Close the top of an 80 mm air cylinder, and stop its piston there.

The aluminium barrel is opened out to 82 mm above a narrow ledge, 0.4 mm wide; call that ledge zero. The barrel ends 13 mm higher, and whatever holds the cap must fit inside that length. At the end of its stroke the piston's top should be 1 mm below the ledge. That top is 77 mm across, with a 28 mm recess in the middle for a nut. Air for the return stroke comes in round the piston's edge and must be able to spread over its whole top.

Air pressure is up to 0.7 MPa, and the piston arrives with up to 3.3 kN. A non-return valve keeps air in the cylinder when the supply is off. The cap must come out for service without special tools.

The cap is a plain disc, turned from 6061-T6. It drops onto the ledge and is held by a standard bore circlip above it. The ledge only places it; the circlip takes the load, 0.7 × π/4 × 82² = 3.7 kN from the air.

A pad on the underside, 44 mm across and 1 mm high, stops the piston. It bears outside the nut's recess and leaves a 1 mm gap round it, so the return air reaches the piston's top.

The disc is 7 mm thick. The piston's 3.3 kN, acting as a ring near 18 mm radius, gives a moment of 3,300/(4π) × 1.35 = 355 N·mm per mm, and 6 × 355/7² = 43 MPa.

The rim is 81.84 mm for an easy fit. Its groove, 79 mm in diameter, squeezes a 2 mm O-ring to 1.5 mm. A plain cap would have nothing to pull it by, and it must not be blown out with air: even 0.1 MPa pushes it with 0.5 kN, and it would fly. So it has a blind M4 hole in the middle of its top, tapped 4 mm deep and drilled 5.5 mm, which leaves 1.9 mm under the drill's point. A screw in this hole draws the cap. The hole about doubles the 43 MPa at its edge, still far below the alloy's yield of some 275 MPa. Let the air out from both sides of the piston before touching the circlip; shutting off the supply is not enough.

The model, in build123d:

```python
"""End cap."""

from build123d import *

CAP_D = 82
CAP_T = 7
PAD_D = 44
PAD_H = 1
CAP_GROOVE = (79, 2, 2.7)
PULL_TAP = (4, 4, 5.5)  # M4, for a screw that draws the cap: thread, tapped depth, drilled depth
PULL_DRILL = (3.3, 0.6)  # the tap drill, and the height of its point
CAP_R = CAP_D / 2 - 0.08
CAP_OUT = [(PAD_D / 2, -PAD_H), (PAD_D / 2, 0), (CAP_R - 0.1, 0), (CAP_R, 0.3), (CAP_R, CAP_T)]
CAP_IN = [(0, -PAD_H), (0, CAP_T - PULL_TAP[2] - PULL_DRILL[1]), (PULL_DRILL[0] / 2, CAP_T - PULL_TAP[2]),
          (PULL_DRILL[0] / 2, CAP_T - PULL_TAP[1]), (PULL_TAP[0] / 2, CAP_T - PULL_TAP[1]), (PULL_TAP[0] / 2, CAP_T)]
outside = CAP_OUT
inside = CAP_IN
grooves = [CAP_GROOVE]

with BuildPart() as body:
    with BuildSketch(Plane.XZ):
        Polygon(*outside, *(inside[::-1] or [(0, outside[-1][1]), (0, outside[0][1])]), align=None)
        for d, start, width in grooves:
            with Locations((d / 2, start)):
                Rectangle(max(r for r, _ in outside), width, align=Align.MIN, mode=Mode.SUBTRACT)
    revolve(axis=Axis.Z)

result = body.part
```
